Please design the finger grip under the front bar of a folding handle. Wet fingers pull up on it with 30 N to lift a full filter canister out of a pool robot.

The bar offers two round pegs, 55.6 mm apart and 3.9 mm across, with 4.3 mm heads. Take the midpoint between them as datum. The bar is hollow underneath, about 27 mm from front to back, and its front wall is open for 81 mm. The hollow's ceiling falls toward the front by about 19° and is slightly crowned: 40 mm from the middle it lies 1 mm lower. You may go 20 mm below the bar's underside.

When the handle is folded, the bar lies over a finger pocket in the lid. About 10 mm below the lid's face, the pocket's end walls are 84.6 mm apart. Nothing else keeps the handle down, so this part must do it, yet let go with a light pull. Chlorinated water and sun. Yearly need: 40,000.

Wet fingers need a soft surface, and a soft part can also act as the catch, so this is one TPE moulding.

A back about 2.7 mm thick and 80 mm long lies against the bar. Thirteen ribs hang from it at a pitch of about 6.2 mm and give the fingers an edge to hold. Its two holes are 3.6 mm, smaller than the pegs; they stretch over the heads and stay there without glue.

At each end a soft nub reaches 42.85 mm from the middle. The pocket's wall is at 42.3 mm there, so each nub is squeezed by about 0.5 mm and holds the handle folded. The release force is to be tested. The mould parts round the back's upper face, with the back, ribs and nubs in one half, and needs no slides.

CAD program (CadQuery, mm):

```python
"""Grip. The ribbed finger grip under the handle's front bar.

x points to the robot's right, y forward, z up. The origin is on the floor under the robot's rear axle: the midpoint between the pegs
lies at x = 0, y = 226, where the ceiling of the bar's hollow is at about z = 257.
"""

import math
import cadquery as cq

DRAFT = 0.011
ROW_START, ROW_STEP, SECTIONS = -45, 50, 15
SEAM_ROWS = [(89, 244), (108.5, 236.5), (121.5, 228.5), (129, 219.5), (130, 211), (125.5, 203), (116, 196), (104.5, 190)]
ROOF_ROWS = [
    (86.5, 269, 64, 279, 50, 271, 273),
    (104, 273.5, 70, 283, 57, 274.5, 277),
    (114.5, 275.5, 75, 285, 63, 275.5, 279),
    (120, 274, 79, 284, 67, 274, 278),
    (120.5, 268.5, 80.5, 280, 68.5, 270.5, 274.5),
    (118, 260.5, 79.5, 272.5, 67.5, 262.5, 265.5),
    (111.5, 249.5, 76.5, 260, 61, 246, 248),
    (101, 236, 71, 240, 48, 221, 222),
]
HANDLE_WALL = 3
GRIP_HALF = 40
GRIP_RIBS = 13
GRIP_PEGS = [(-27.8, 226), (27.8, 226)]
PEG = 4


def at_y(y):
    return cq.Workplane("XZ", origin=(0, y, 0))


def padded(corners):
    return [(*c, 0, 0)[:4] for c in corners]


def profile(plane, corners):
    """A closed outline through corners (u, v, blend, bow). blend: how far from the corner its rounding starts; bow: how far the side that follows bulges to its right."""
    corners = padded(corners)
    sides = []
    for (u0, v0, blend0, bow), (u1, v1, blend1, _) in zip(corners, corners[1:] + corners[:1]):
        a, b = cq.Vector(u0, v0), cq.Vector(u1, v1)
        pole = (a + b) * 0.5 + (b - a).normalized().cross(cq.Vector(0, 0, 1)) * (2 * bow)
        t0, t1 = blend0 / (b - a).Length, 1 - blend1 / (b - a).Length
        sides.append((a, bow, [a * ((1 - s) * (1 - t)) + pole * (s + t - 2 * s * t) + b * (s * t) for s, t in ((t0, t0), (t0, t1), (t1, t1))]))
    start = sides[-1][2][2]
    outline = plane.moveTo(start.x, start.y)
    for (_, _, before), (corner, bow, poles) in zip(sides[-1:] + sides, sides):
        if (poles[0] - before[2]).Length > 1e-6:
            outline = outline.bezier([before[2], corner, poles[0]])
        outline = outline.bezier(poles) if bow else outline.lineTo(poles[2].x, poles[2].y)
    return outline.close()


def mirrored(half):
    """The whole outline from its right half, which runs from the bottom to the top."""
    half = padded(half)
    left = [(-u, v, blend, half[k - 1][3] if k else 0) for k, (u, v, blend, _) in enumerate(half) if u]
    return half + left[::-1]


def bowed(a, b, lean):
    """The bow of a side from a up to b that still leans by lean degrees at its more upright end."""
    return math.dist(a, b) / 4 * math.tan(math.atan2(abs(b[0] - a[0]), b[1] - a[1]) - math.radians(lean))


def row_at(rows, y):
    """A row of sizes at any y, on a natural cubic spline through the listed ones."""
    k = min(int((y - ROW_START) / ROW_STEP), len(rows) - 2)
    t, row = (y - ROW_START) / ROW_STEP - k, []
    for v in zip(*rows):
        m = [0.0] * len(v)
        for _ in range(30):
            for i in range(1, len(v) - 1):
                m[i] = (6 * (v[i - 1] - 2 * v[i] + v[i + 1]) - m[i - 1] - m[i + 1]) / 4
        row.append((1 - t) * v[k] + t * v[k + 1] + (((1 - t) ** 3 - (1 - t)) * m[k] + (t**3 - t) * m[k + 1]) / 6)
    return row


STATIONS = [ROW_START + k * ROW_STEP * (len(SEAM_ROWS) - 1) / (SECTIONS - 1) for k in range(SECTIONS)]


def make_roof():
    """The top of the robot's body as a solid. The bar follows its curve, and so does the grip's back."""
    sections = []
    for y in STATIONS:
        (w, seam), (edge_x, edge_z, ridge_x, ridge_z, foot_x, foot_z, middle) = row_at(SEAM_ROWS, y), row_at(ROOF_ROWS, y)
        start = (w + 0.1, seam - 7)
        half = [(w + 2, 100), (*start, 0, bowed(start, (edge_x, edge_z), 0.9)), (edge_x, edge_z, 3.5, 0.8), (ridge_x, ridge_z, 3), (foot_x, foot_z, 2, middle - foot_z)]
        sections.append(profile(at_y(y), mirrored(half)).val())
    return cq.Workplane(obj=cq.Solid.makeLoft(sections))


roof = make_roof()

pitch = 2 * (GRIP_HALF - 3) / (GRIP_RIBS - 1)
rib = (
    profile(cq.Workplane("YZ"), [(220, 265), (220.5, 252, 2), (242, 242.5, 4), (242.6, 265)])
    .extrude(2, both=True)
    .intersect(profile(at_y(210), mirrored([(0.9, 240), (1.2, 266)])).extrude(-40))
)
ribs = cq.Workplane("XY").rarray(pitch, 1, GRIP_RIBS, 1).eachpoint(lambda loc: rib.val().moved(loc))

# two soft nubs squeeze into the lid's finger pocket and keep the handle folded
nub_depth = 262 - 243
nub = (
    at_y(220)
    .polyline([(36.5, 244), (41.4, 244), (42.85, 249), (43, 262), (36.2, 262)])
    .close()
    .extrude(-20)
    .intersect(
        cq.Workplane("XY", origin=(40, 226.5, 262))
        .rect(20, 5)
        .workplane(offset=-nub_depth)
        .rect(20 - 2 * DRAFT * nub_depth, 5 - 2 * DRAFT * nub_depth)
        .loft(ruled=True)
    )
)

comb = (
    profile(cq.Workplane("XY", origin=(0, 0, 230)), mirrored([(GRIP_HALF, 219, 2), (GRIP_HALF, 239, 2)]))
    .extrude(40)
    .cut(roof.translate((0, 0, -5.4)))
    .union(nub)
    .union(nub.mirror("YZ"))
    .union(ribs)
)

pegs = cq.Workplane("XY", origin=(0, 0, 230)).pushPoints(GRIP_PEGS).circle((PEG - 0.4) / 2).extrude(40)

result = comb.intersect(roof.translate((0, 0, -(HANDLE_WALL - 0.3)))).cut(pegs)
```
